A slide switch inside a toy's rounded back ends too deep for a finger, and this part brings its motion outside; 50,000 are needed a year. The switch's actuator is 2 mm square and 4 mm long and slides 2 mm sideways, and from its tip the shell's inner face is 2 mm away and its outer face 3.8 mm, with a slot 7 mm long and 3.3 mm high between them. The inner face is domed: 2 mm above the actuator's middle and 3 mm to the side of the slot's, it is only 1 mm beyond the tip. A circuit board lies 2.4 mm above the actuator's middle. The part must be fitted before the shell goes on, move freely over the full travel, and be unable to come out through the slot, since a child could swallow it.

It has to grip a 2 mm peg and yet never leave through a 3.3 mm slot. A cup with a narrower knob does both, moulded in ABS and parted at the cup's mouth.

The cup's bore is 2.14 mm square, with a pointed rib 0.1 mm high down the middle of each side. The ribs stand 1.94 mm apart, so they press onto the actuator with 0.06 mm of interference over 2.6 mm. The cup's walls, nearly 0.9 mm thick, make it 3.9 mm across, too large for the slot even if the press fit lets go. A plain bore of 1.94 mm would be too tight: 0.06 mm on 1.94 mm is 3%, which, reckoned as for a thick ring, puts about 40 MPa into the cup. ABS yields there, and the cup may split. Of the ribs, only the tips are crushed, 0.03 mm deep. Each then bears on a strip 0.06 mm wide and 2.6 mm long, and even at twice the yield stress pushes with only about 12 N. Reckoned as a beam between the cup's corners, the wall then sees less than 20 MPa, half of what it can bear.

The knob is 3 mm wide and 2.8 mm high. With 2 mm of travel it sweeps 5 mm of the 7 mm slot, so 1 mm is left at each end and the switch's own stops limit it. It ends 5.1 mm beyond the actuator, which leaves about 1.3 mm outside for a fingertip. Chamfers ease the knob's edges and lead the actuator in.

CAD program (FreeCAD, mm):

```python
"""Switch cap."""

import math

import FreeCAD as App
import Part
from FreeCAD import Vector

DRAFT = 0.6  # degrees, on the outside of the cup and the knob
PLAY = 0.1  # added to the cup's outside width
LEAD_IN, INNER_EDGE = 0.3, 0.5
SWITCH_SIZE = (8.6, 4.4, 4.7)
SWITCH_Y = 22
ACTUATOR = 2
ACTUATOR_L = 4
KNOB, KNOB_TIP, CAP_WALL, CAP_DEPTH, CAP_PRESS = (3, 2.8), 33.3, 0.9, 3, 0.06
CRUSH_RIB = 0.1  # height of the pointed ribs that grip the actuator
ACTUATOR_TIP = SWITCH_Y + SWITCH_SIZE[1] / 2 + ACTUATOR_L


def rectangle(width, length, z):
    """A rectangular wire centred on the z axis."""
    x, y = width / 2, length / 2
    return Part.makePolygon([Vector(-x, -y, z), Vector(x, -y, z), Vector(x, y, z), Vector(-x, y, z), Vector(-x, -y, z)])


def rounded_square(width, radius, z):
    """A square wire with round corners, centred on the z axis."""
    c = width / 2 - radius
    arcs = [
        Part.makeCircle(radius, Vector(x, y, z), Vector(0, 0, 1), 90 * i, 90 * i + 90)
        for i, (x, y) in enumerate([(c, c), (-c, c), (-c, -c), (c, -c)])
    ]
    edges = []
    for i, arc in enumerate(arcs):
        following = arcs[(i + 1) % 4]
        edges += [arc, Part.makeLine(arc.Vertexes[-1].Point, following.Vertexes[0].Point)]
    return Part.Wire(edges)


def make_switch_cap():
    """The slider in the back. Its cup is pressed onto the switch's actuator, whose tip is at z = 0, and is too large to leave by the slot."""
    slope = math.tan(math.radians(DRAFT))

    width = ACTUATOR + 2 * CAP_WALL + PLAY
    inset = (CAP_DEPTH + CAP_WALL) * slope
    cup = Part.makeLoft([
        rounded_square(width, INNER_EDGE, -CAP_DEPTH),
        rounded_square(width - 2 * inset, INNER_EDGE - inset, CAP_WALL),
    ], True, True)

    top = KNOB_TIP - ACTUATOR_TIP
    inset = (top - CAP_WALL) * slope
    knob = Part.makeLoft([
        rectangle(KNOB[0], KNOB[1], CAP_WALL),
        rectangle(KNOB[0] - 2 * inset, KNOB[1] - 2 * inset, top),
    ], True, True)
    cap = cup.fuse(knob).removeSplitter()
    cap = cap.makeChamfer(INNER_EDGE, [e for e in cap.Edges if e.CenterOfMass.z > top - 1e-3])

    bore = ACTUATOR - CAP_PRESS + 2 * CRUSH_RIB
    hole = Part.makeBox(bore, bore, CAP_DEPTH, Vector(-bore / 2, -bore / 2, -CAP_DEPTH))
    # only the ribs' tips are crushed, so the cup doesn't split
    tip = Vector(bore / 2 - CRUSH_RIB, 0, -CAP_DEPTH)
    rib = Part.Face(Part.makePolygon([
        tip,
        tip + Vector(2 * CRUSH_RIB, -2 * CRUSH_RIB, 0),
        tip + Vector(2 * CRUSH_RIB, 2 * CRUSH_RIB, 0),
        tip,
    ])).extrude(Vector(0, 0, CAP_DEPTH))
    for i in range(4):
        hole = hole.cut(rib.rotated(Vector(0, 0, 0), Vector(0, 0, 1), 90 * i))
    cap = cap.cut(hole)

    # the lead-in slopes the ribs' ends too
    mouth = bore + 2 * LEAD_IN
    depth = LEAD_IN + 2 * CRUSH_RIB
    lead_in = Part.makeLoft([
        rectangle(mouth, mouth, -CAP_DEPTH),
        rectangle(mouth - 2 * depth, mouth - 2 * depth, -CAP_DEPTH + depth),
    ], True, True)
    return cap.cut(lead_in).removeSplitter()


result = make_switch_cap()
Part.show(result)
```
